The rear of a popcorn cabinet closes with a pair of clear doors, and this is one of them; 3,000 a year, left and right together.

Measure x from the cabinet's middle and z from the cart top, in mm. The post's inner face is at x = 228 and the ceiling at z = 664. The ceiling can sag by 2 mm. Below, the door must overlap a panel lip whose flat runs from z = 305.4 to 315.4 and lies 4 mm in front of the posts' rear plane. The door's outer face is level with that plane.

Two hinges have M3 holes at x = 215.5, z = 390.5, 403.5, 560.5 and 573.5. A magnet's strike takes M3 at x = 12 and 36, z = 645, and a knob M5 at (22, 620). The magnet holds 1.5 kg. Steam and popping corn reach the inside.

Clear, light and drilled in seven places: I take 4 mm acrylic, which just fills the space between lip and rear plane. A laser cuts outline and holes in one go. Tempered glass would weigh twice as much and need its holes before tempering.

The door is 225 x 354 mm and weighs 225 x 354 x 4 mm³ x 1.19 g/cm³ = 0.38 kg. It starts 1 mm from the middle, which leaves 2 mm between the pair, and ends 2 mm from the post. Its foot at z = 307 overlaps the lip by 8.4 mm; its top at 661 leaves 3 mm, so a 2 mm sag does not bind it.

The sheet is flat and has no countersinks, so one piece turned over serves both sides. Acrylic cracks from tight holes and sharp corners: the M3 holes are 3.4 mm, the knob's 5.5 mm, the corners have a 2 mm radius, and at least 8 mm of material lies between any hole and the edge.

The model, in CadQuery:

```python
"""Door, lying flat: x is the brief's x, y is the brief's z, and z runs through the thickness."""

import cadquery as cq

SHEET = 1
BASE_W = 500
POST = 20
OUT_X = BASE_W / 2 - 2 * SHEET
IN_X = OUT_X - POST
CEILING_Z = 664
DOOR_T, DOOR_Z, DOOR_H, DOOR_GAP = 4, 307, 354, 2
HINGE_X = 224
HINGE_ZS = (397, 567)
HINGE_HOLES = (8.5, 6.5)
KNOB_X = 22
KNOB_Z = 620
CATCH_X = 24
CATCH_PITCH = 24
STRIKE_DROP = 19
CLEAR = {3: 3.4, 4: 4.5, 5: 5.5, 6: 6.6}
SIDES = (-1, 1)
HINGE_ROWS = [z + s * HINGE_HOLES[1] for z in HINGE_ZS for s in SIDES]
STRIKE_HOLES = [(CATCH_X + s * CATCH_PITCH / 2, CEILING_Z - STRIKE_DROP) for s in SIDES]

door = (
    cq.Workplane("XY", origin=(DOOR_GAP / 2, DOOR_Z, 0))
    .box(IN_X - 1.5 * DOOR_GAP, DOOR_H, DOOR_T, centered=False)
    .edges("|Z")
    .fillet(2)
    .faces(">Z")
    .workplane(origin=(0, 0, 0))
    .pushPoints([(HINGE_X - HINGE_HOLES[0], z) for z in HINGE_ROWS] + STRIKE_HOLES)
    .hole(CLEAR[3])
    .pushPoints([(KNOB_X, KNOB_Z)])
    .hole(CLEAR[5])
)

result = door
```
